- Scrapes sparks from a lighter flint on a clockwork toy. Two sit side by side on one arbor.
- Arbor seat: acetal, 3.2 mm diameter with a flat 1.35 mm from the axis, 8 mm long for both wheels. A flange 7 mm across supports one end.
- Each wheel meets its own flint, 2.4 mm in diameter, end-on. The flints are 4.0 mm apart along the arbor, and the first is centred 2.3 mm from the flange.
- Each flint presses with only about 0.05 N.
- 6,100 rpm at the start of a run, counter-clockwise looking toward the flange. The rim should pass 2.5 m/s.
- A neighbouring gear's tips come within 4.3 mm of the axis.
- Runs dry. 100,000 a year.

With so little force, the edges must be hard, sharp and few. At 8 mm across, the rim runs at 2.6 m/s and clears the neighbouring gear by 0.3 mm.

It has 44 saw teeth, 0.25 mm deep, that lead with a radial face. Four rows of points, parted by grooves 0.2 mm deep, put the force on short edges. Moulded powder steel gives the teeth and the flat in the bore without cutting. The wheel is then hardened, and its crests are ground to an edge.

The rim is 3.4 mm wide, so the 2.4 mm flint stays on it with 0.5 mm to spare each side. A boss 0.6 mm high makes up the 4.0 mm pitch, and keeps the two rims apart. The bore is 0.08 mm under the seat, for a firm press.

The model, in build123d:

```python
"""Spark wheel. A rim of saw teeth that lead with a radial face; grinding the stock off their crests leaves the cutting edges.
The boss stands on z = 0, toward the arbor's flange, and spaces the two wheels."""

import math
from build123d import *

DRIVEN = 0.08  # the bore is this much under the arbor's seat
SLEEVE_D = 3.2


def polar(r, angle):
    return Vector(r * math.cos(math.radians(angle)), r * math.sin(math.radians(angle)))


SPARK_D, SPARK_W, SPARK_BOSS_D, SPARK_BOSS_H = 8, 3.4, 6.4, 0.6
RIDGES, RIDGE_DEPTH, RIDGE_LAND = 44, 0.25, 0.2  # the land as a share of the pitch
TOOTH_ROWS, CROSS_CUT = 4, 0.2  # V grooves of this depth part each ridge into points
ARBOR_FLAT = 1.35
ON_BASE = (Align.CENTER, Align.CENTER, Align.MIN)


def half_section(*points):
    """A closed outline of (radius, z), to revolve about Z."""
    with BuildSketch(Plane.XZ) as outline:
        with BuildLine():
            Polyline(*points, close=True)
        make_face()
    return outline.sketch


def rim_profile():
    """The spark wheel's ground rim as (radius, z): a row of points between each two cross cuts."""
    row, crest = SPARK_W / TOOTH_ROWS, SPARK_D / 2
    flanks = (crest, CROSS_CUT), (crest, row - CROSS_CUT), (crest - CROSS_CUT, row)
    return [(crest - CROSS_CUT, SPARK_BOSS_H), *[(r, SPARK_BOSS_H + k * row + z) for k in range(TOOTH_ROWS) for r, z in flanks]]


stock = 0.0

pitch, crest, root = 360 / RIDGES, SPARK_D / 2, SPARK_D / 2 - RIDGE_DEPTH
tooth = (crest, -RIDGE_LAND), (crest + stock, -RIDGE_LAND / 2), (crest + stock, 0), (root, 0)
with BuildPart() as wheel:
    with BuildSketch(Plane.XY.offset(SPARK_BOSS_H)):
        Polygon(*[polar(r, (k + f) * pitch) for k in range(RIDGES) for r, f in tooth if stock or f != -RIDGE_LAND / 2], align=None)
    extrude(amount=SPARK_W)
    if not stock:
        revolve(half_section(*rim_profile(), (SPARK_D, SPARK_BOSS_H + SPARK_W), (SPARK_D, SPARK_BOSS_H)), Axis.Z, mode=Mode.SUBTRACT)
    Cone(SPARK_BOSS_D / 2, SPARK_BOSS_D / 2 + 0.1, SPARK_BOSS_H, align=ON_BASE)
    with BuildSketch():
        Circle((SLEEVE_D - DRIVEN) / 2)
        split(bisect_by=Plane.YZ.offset(ARBOR_FLAT - DRIVEN / 2), keep=Keep.BOTTOM)
    extrude(amount=SPARK_BOSS_H + SPARK_W, mode=Mode.SUBTRACT)

result = wheel.part
```
